Three cam followers carry the knee's spring force, and each needs a rolling ring. It runs on a full row of 18 needles, 1 mm across and 3.8 long, round a 4.99 mm journal. Sideways it sits between the pin's 9 mm head and a 10 mm hardened washer, whose faces are 4.0 mm apart.

It rolls on a case-hardened track 4 mm wide, which will be cut to suit your diameter. The journal's axis rests 14.5 mm above the cam's underside; leave at least 8 mm of cam under the ring. All three together see 950 N, but assume one may have to carry it alone. Motion is slow rocking, in grease. Six rings a year.

The ring is at once a needle race and a tread, so it is solid 100Cr6, hardened right through and ground on bore, tread and both faces.

The bore follows from the needles: 4.99 + 2 x 1 + 0.03 mm of play = 7.02 mm. The width of 3.9 mm leaves 0.1 mm between head and washer.

The outside must stand proud of the 10 mm washer, or the washer would rub on the track. At 11 mm it clears by 0.5 mm all round, leaves a 2 mm wall over the needles, and keeps 9 mm of cam below. Edges are chamfered 0.3 mm, so 3.3 mm of tread bears. Six plain rings are turned from bar before hardening.

CAD program (CadQuery, mm):

```python
"""Roller outer ring."""

import cadquery as cq

EASE = 0.01  # off a ground shaft where a ring slides on (g5)
RUN = 0.03  # play of a journal in its bush or needles
END_PLAY = 0.05
CAM_WALL = 4
ROLLER_D, ROLLER_EDGE, ROLLER_W = 11, 0.3, CAM_WALL - 2 * END_PLAY
PIN_D = 5
NEEDLE_D = 1
ROLLER_BORE = PIN_D - EASE + 2 * NEEDLE_D + RUN

result = (
    cq.Workplane("XY")
    .circle(ROLLER_D / 2)
    .extrude(ROLLER_W)
    .edges("%CIRCLE")
    .chamfer(ROLLER_EDGE)
    .faces(">Z")
    .workplane()
    .hole(ROLLER_BORE)
)
```
